- Joins the rim of a crawler's wheel to its drive flange and closes the wheel. Datum: the rim's outer face, z = 0, with z outboard.
- Rim: 40 mm bore, 52 mm outside, six M3 threads on a 46 mm circle.
- Tyre: bears on the same plane from 52 mm outward, and has to be held in.
- Drive flange: 32 mm across, its face at z = −1, with three M3 threads on a 23 mm circle.
- An end screw in the middle, with a 12 mm washer and a 7.6 mm head, stands out to z = 1.3.
- Pipe wall: 140 mm bore. The axle lies 19.7 mm below the pipe's axis, and the rim's face 46 mm from its middle plane.
- 1.3 N m and 30 N; water and grit.
- 800 a year.

Rim and flange have to run true to each other, and this disc is the only thing between them. I turn it from 6061-T6 bar with both pilots in one chucking: a spigot for the 40 mm bore and, inside it, a 32 mm recess for the flange. Then it is turned round for the outside and drilled.

At 57.5 mm it overlaps the tyre by 2.75 mm all round and clamps it. The plate stands 3 mm out from the rim. A 13 mm pocket behind it clears the end screw by 0.4 mm and leaves 1.3 mm of metal over it.

The outer edge slopes from 57.5 down to 53 mm. In a 140 mm pipe a square edge would pass the wall at 1.1 mm; the slope makes that 2.6. The six rim screws sit in shallow seats, and the three hub screws are countersunk.

The part in CadQuery (millimetres):

```python
"""Hub cover. z = 0 lies on the rim."""

import cadquery as cq

CLEAR = {3: 3.4, 5: 5.2}
CSK_D = 6.8  # ISO 10642 M3
LEAD = 0.3
PILOT_PLAY = 0.04
FLANGE_D = 32
FLANGE_RECESS_D = 13
RIM_BORE_D = 40
COVER_D, COVER_FACE_D, COVER_T, COVER_LAND = 57.5, 53, 3, 0.6
COVER_SPIGOT, COVER_RECESS, COVER_POCKET = 2.5, 1.5, 2.7  # the pocket takes the end screw's head
OUTER_PCD, OUTER_SCREWS, INNER_PCD, INNER_SCREWS = 46, 6, 23, 3
HEAD_SEAT_D, HEAD_SEAT_DEPTH = 6.2, 1.3


def section(points):
    """Half section through the z axis, from (radius, z) corners."""
    return cq.Workplane("XZ").polyline(points).close()


spigot, recess, r = (RIM_BORE_D - PILOT_PLAY) / 2, FLANGE_D / 2, COVER_D / 2
floor = COVER_RECESS - COVER_SPIGOT
cover = section([(0, floor), (recess, floor), (recess, LEAD - COVER_SPIGOT), (recess + LEAD, -COVER_SPIGOT), (spigot - LEAD, -COVER_SPIGOT),
                 (spigot, LEAD - COVER_SPIGOT), (spigot, 0), (r, 0), (r, COVER_LAND), (COVER_FACE_D / 2, COVER_T), (0, COVER_T)]).revolve(360, (0, 0, 0), (0, 1, 0))
pocket = cq.Workplane("XY", origin=(0, 0, floor)).circle(FLANGE_RECESS_D / 2).extrude(COVER_POCKET)
cover = (
    cover.cut(pocket)
    .faces(">Z").workplane(origin=(0, 0, COVER_T))
    .polarArray(OUTER_PCD / 2, 0, 360, OUTER_SCREWS)
    .cboreHole(CLEAR[3], HEAD_SEAT_D, HEAD_SEAT_DEPTH)
    .faces(">Z").workplane(origin=(0, 0, COVER_T))
    .polarArray(INNER_PCD / 2, 0, 360, INNER_SCREWS)
    .cskHole(CLEAR[3], CSK_D, 90)
)

result = cover
```
